Rain and dust must not enter a robot's hull where its upper and lower shells meet round the tail. The two rims close to 2 mm apart. They are 3 mm wide across the tail and along the sides, where they reach from 143 to 146 mm out, but only about 1.8 mm wide, square to their line, where they slant most, just before (142, 48.5). From the middle of the rear axle the seal's line runs straight across at 76.5 mm behind it out to 85 mm either side, then through (92, 76.3), (113, 74.5), (122.7, 70.1), (132.3, 61.5), (142, 48.5) and (144.2, 45.5) mm, mirrored on the left, and straight forward to a soft seal ring of 70 mm outside diameter centred on the axle. The shells are opened for service, and 200 seals are needed a year.

Two moulded rims will not close evenly, so the seal has to follow them under light pressure. Closed-cell EPDM foam does that. At 3 mm thick it is squeezed by a third in the 2 mm gap.

The strip is 2.6 mm wide. Across the tail that leaves 0.2 mm of rim on each side for placing it. Along the sides its line lies 0.3 mm inside the rims' middle, so it overhangs them by 0.1 mm inward and leaves 0.5 mm outside. On the steepest slant it is 0.8 mm wider than the rims, and seals only over their 1.8 mm. It is cut by laser from flat sheet as one piece, about 291 mm across, with mitred corners. Straight strip bent round the tail would buckle at the corners and need joints there.

The only joints are at the two ends. Each runs 0.5 mm into the axle's seal ring, so that foam presses on foam, with a dab of sealant. The strip is self-adhesive and stays on the lower shell when the hull is opened.

The model, in build123d:

```python
"""Tail gasket, drawn unsqueezed about z = 0. y runs backward from the middle axle, so the rear axle lies at y = 200."""

import math
from build123d import *

WHEELBASE = 200
AXLES = (-WHEELBASE, 0, WHEELBASE)
SIDES = (-1, 1)
HULL_X, EDGE_R, RIDGE_X, FOOT_X = 146, 4, 113, 85
WALL = 3
GASKET_T = 3
GASKET_W = 2.6
BUTT = 0.5  # how far a strip's end is pressed into the next gasket
UPPER = (
    ((-255, 0), (-253, 11), (-247, 21), (-236, 30), (-223, 36), (-206, 38), (-142, 38), (-95, 35), (-50, 33), (0, 32), (50, 31), (100, 31), (145, 31), (195, 31), (220, 29), (243, 25), (262, 19), (274, 11), (278, 0)),
    ((-257, 0), (-255, 13), (-247, 26), (-234, 37), (-218, 44), (-198, 47), (-146, 46), (-95, 41), (-50, 44), (0, 47), (50, 44), (100, 41), (145, 44), (190, 47), (218, 43), (241, 32), (260, 21), (272, 11), (276, 0)),
    ((-245, 0), (-243, 12), (-237, 24), (-228, 33), (-215, 39), (-198, 41), (-146, 40), (-95, 37), (-50, 39), (0, 41), (50, 39), (100, 38), (145, 39), (195, 41), (216, 39), (231, 32), (242, 22), (248, 11), (250, 0)),
)
FLANK = ((0, 0), (0.25, 0.08), (0.5, 0.33), (0.75, 0.67), (1, 1))  # share of the width and of the rise, from deck to ridge
SHOULDER = ((0, 0), (1 / 3, 0.17), (2 / 3, 0.5), (1, 1))  # likewise, from ridge to edge
BARREL_D = 65
FLANGE_GASKET_BORE = BARREL_D - 1
FLANGE_GASKET_D = FLANGE_GASKET_BORE + 2 * GASKET_T


def outline(corners):
    """A face through corners (x, y) or (x, y, radius)."""
    with BuildSketch(mode=Mode.PRIVATE) as sketch:
        with BuildLine():
            Polyline(*(c[:2] for c in corners), close=True)
        make_face()
        for c in corners:
            if len(c) > 2:
                fillet(sketch.vertices().sort_by_distance((c[0], c[1], 0))[0], c[2])
    face = sketch.face()
    return face if face.normal_at().Z > 0 else -face


def strip(points):
    """A self-adhesive gasket strip along a line. Its ends press into the axle's seal rings, on a dab of sealant."""
    steps = [Vector(b[0] - a[0], b[1] - a[1]).normalized() for a, b in zip(points, points[1:])]
    mitres = [(a + b) / (1 + a.dot(b)) * GASKET_W / 2 for a, b in zip([steps[0], *steps], [*steps, steps[-1]])]
    left, right = ([(x - way * m.Y, y + way * m.X) for (x, y), m in zip(points, mitres)] for way in SIDES)
    with BuildPart() as piece:
        extrude(outline(left + right[::-1]), GASKET_T / 2, both=True)
    return piece.part


def rim_line(end):
    """The strip's line along the rim, from the deck's edge round the nose (0) or the tail (-1) to the nearest axle's seal ring."""
    deck, ridge, edge = (points[end][0] for points in UPPER)
    inward = math.copysign(WALL / 2, -deck)
    flank = [(FOOT_X + (RIDGE_X - FOOT_X) * run, deck + (ridge - deck) * rise + inward) for run, rise in FLANK[1::3]]
    shoulder = [(RIDGE_X + (HULL_X - EDGE_R - RIDGE_X) * run, ridge + (edge - ridge) * rise + inward) for run, rise in SHOULDER[1:]]
    return [*flank, *shoulder, (HULL_X - WALL / 2 - 0.3, edge + 3 * inward), (HULL_X - WALL / 2 - 0.3, AXLES[end] - math.copysign(FLANGE_GASKET_D / 2 - BUTT, inward))]


right = [(FOOT_X, UPPER[0][-1][0] - WALL / 2), *rim_line(-1)]

result = strip([(-x, y) for x, y in right[::-1]] + right)
```
